- Job: keep a plastic fuel tank from jumping and rattling under a sheet-steel deck while a generator set is driven about or runs.
- Below: the tank's top, flat over 155 x 125 mm at each of two places.
- Above: the deck's painted underside, 20 mm over the tank and parallel to it. The deck is lowered on last, so nobody can reach in to place a loose piece.
- Load: the full tank weighs about 52 kg. Over a bump it may push up with its own weight, 510 N, shared by both places.
- The tank swells a little in service and must not be clamped hard.
- Surroundings: diesel vapour, engine vibration, warm air.
- 3,000 a year, two to a set.

The gap has to be filled by something that gives when the tank swells, so I use foam rather than a rigid block. Self-adhesive sheet lets the pad be stuck to the deck beforehand and go in with it.

A pad of 20 mm just fills the gap and puts no standing load on the tank, so it doesn't keep the tank from rattling: a moulded tank 205 mm high that comes out 1% low leaves 2 mm of play, and foam that has taken a set leaves more. So the pad is 25 mm thick, and the deck squeezes it by 5 mm, a fifth; over a tank that is 2 mm low, 3 mm of that are left. The foam is a soft closed-cell nitrile-PVC, which stands diesel vapour. To squeeze it by a fifth takes about 0.02 MPa, or 340 N over both pads, which is less than the full tank's weight and doesn't clamp it hard. The face is 140 x 60 mm, which stays inside the flat area with room for careless placing. Two pads give 16,800 mm², so a 510 N bump presses at 0.03 MPa.

A plain rectangle cuts from the sheet with hardly any waste.

CAD program (FreeCAD, mm):

```python
"""Tank pad."""

import FreeCAD as App
import Part
from FreeCAD import Vector

PLATE = 3
BASE_TOP = 270
WELL_Z = 42
TANK_Z = (WELL_Z + PLATE, 250)
SQUEEZE = 5  # the pad is drawn free: from the deck's underside it reaches this far below the tank's top

pad = Part.makeBox(140, 60, BASE_TOP - TANK_Z[1] + SQUEEZE, Vector(-70, -30, -SQUEEZE))

result = pad
Part.show(result)
```
